Needed: the thicker of two crossed pins in a wrist's universal joint, 40 a year.

From the joint's centre outward, on both sides alike: a steel block reaches to 4.35 mm and grips the pin in a 4.98 mm hole. From 4.4 to 7.4 mm comes a PTFE-lined bush of 4 mm bore in a fork's ear. The fork ends at 8 mm, and the pin may not stand out of it. A 3 mm dowel, held by the same block, crosses the pin's middle at right angles and must not be strained by it.

Each end carries up to 680 N, in opposite directions, while the fork swings up to 45° about the pin. The bushes go on after the pin is in its block.

The pin is stepped: 5 mm in the middle for the press fit, 3.99 mm at the ends for the bushes. The ends are smaller, so the middle can be pressed through the block before the bushes slide on.

The steps lie 4.2 mm from the centre, just inside the block's faces, so they cannot rub on the forks. At 15.4 mm overall, each end passes its bush by 0.3 mm and stays 0.3 mm inside the fork.

The load acts 1.7 mm outside the step: 680 N × 1.7 mm / 6.24 mm³ = 185 MPa in bending. The cross hole is 3.1 mm, so the dowel passes without touching and the block alone places both pins. It leaves only 0.95 mm of metal on each side, one more reason for hardened 100Cr6. The pin is turned, cross-drilled while soft, hardened, then ground on the middle and both journals.

CAD program (build123d, mm):

```python
"""Cross pin."""

from functools import cache
from build123d import *

LEAD_IN = 0.3
JOINT_BUSH = (4, 5.5, 3)  # PTFE-lined: bore, outside, width; 57 MPa at peak torque (680 N), and 0.8 MPa m/s at rated torque and full speed
BUSH_PLAY = 0.02
END_PLAY = 0.05
JOINT_GAP = 8.8
CROSS_PIN_D = 5
CROSS_PIN_L = 15.4
CROSS_DOWEL_D = 3


def outline(points, radius=0):
    """A flat face through the points, with its corners rounded."""
    turning = sum(a[0] * b[1] - a[1] * b[0] for a, b in zip(points, [*points[1:], points[0]]))
    with BuildSketch(mode=Mode.PRIVATE) as sketch:
        Polygon(*(points if turning > 0 else points[::-1]), align=None)
        if radius:
            fillet(sketch.vertices(), radius)
    return sketch.sketch


def half_section(points):
    """The (radius, z) outline of a round piece."""
    return Plane.XZ * outline(points)


CROSS_END_R, CROSS_STEP = (JOINT_BUSH[0] - BUSH_PLAY / 2) / 2, JOINT_GAP / 2 - 0.2
CROSS_HALF = [(CROSS_PIN_D / 2, CROSS_STEP - LEAD_IN), (CROSS_END_R, CROSS_STEP), (CROSS_END_R, CROSS_PIN_L / 2 - LEAD_IN), (CROSS_END_R - LEAD_IN, CROSS_PIN_L / 2), (0, CROSS_PIN_L / 2)]
CROSS_PIN = [*[(r, -z) for r, z in CROSS_HALF[::-1]], *CROSS_HALF]


@cache
def make_cross_pin():
    with BuildPart() as pin:
        revolve(half_section(CROSS_PIN))
        with Locations(Plane.YZ):
            Hole(CROSS_DOWEL_D / 2 + END_PLAY)
    return pin.part


result = make_cross_pin()
```
